- A mower's cutting deck rises and sinks 300 mm beside its frame. On a bank it hangs to one side, and this piece is what it slides against.
- It sits on the outer face of a frame tube, 40 mm high, whose corners are rounded to 6 mm.
- A vertical steel bar on the deck, 16 mm wide, passes with its face 4.5 mm from the tube.
- With the deck at its lowest, the bar's slanted end reaches only 7 to 23 mm above the tube's lower edge.
- Load: 770 N, the deck's 137 kg on a 35° slope.
- Grass, grit and water; nobody will grease it.
- 600 a year, replaced when worn.

Dry sliding on painted steel calls for a plastic that needs no grease and takes up little water: acetal. At 4 mm thick the pad leaves the bar 0.5 mm of play, and it can be cut flat from sheet without a mould.

It is 38 mm high, nearly the tube's full height. The tube's flat backs 28 mm of that. With the bar across all of it, the pressure is 770 / (16 × 28) = 1.7 MPa. The worst place is the lowest deck position, where the bar covers about 14 mm on average and 9 mm of it is backed: 5.3 MPa, still light for acetal.

Two M5 screws hold the pad. Their heads stand proud of the face, so they sit 18 mm to either side of the bar's middle, which leaves 5 mm between head and bar. That makes the pad 52 mm long. It comes off from outside with a screwdriver.

The part in FreeCAD (millimetres):

```python
"""Guide pad. A gauge bar slides on it when the deck hangs to one side on a bank"""

import FreeCAD as App
import Part
from FreeCAD import Vector

CLEAR = {3: 3.4, 4: 4.5, 5: 5.5, 6: 6.6, 8: 9, 10: 11, 12: 13.5, 16: 17.5}  # ISO 273 holes
GUIDE_PAD = (52, 38, 4)
GUIDE_SCREWS = [(-18, 0), (18, 0)]


def holes(d, points, depth):
    """Cylinders to cut, up from z = 0."""
    return [Part.makeCylinder(d / 2, depth, Vector(x, y, 0)) for x, y in points]


length, width, thickness = GUIDE_PAD
pad = Part.makeBox(length, width, thickness, Vector(-length / 2, -width / 2, 0))
corners = [e for e in pad.Edges if e.BoundBox.ZLength > thickness / 2]
pad = pad.makeFillet(4, corners)
pad = pad.cut(holes(CLEAR[5], GUIDE_SCREWS, thickness))

result = pad
Part.show(result)
```
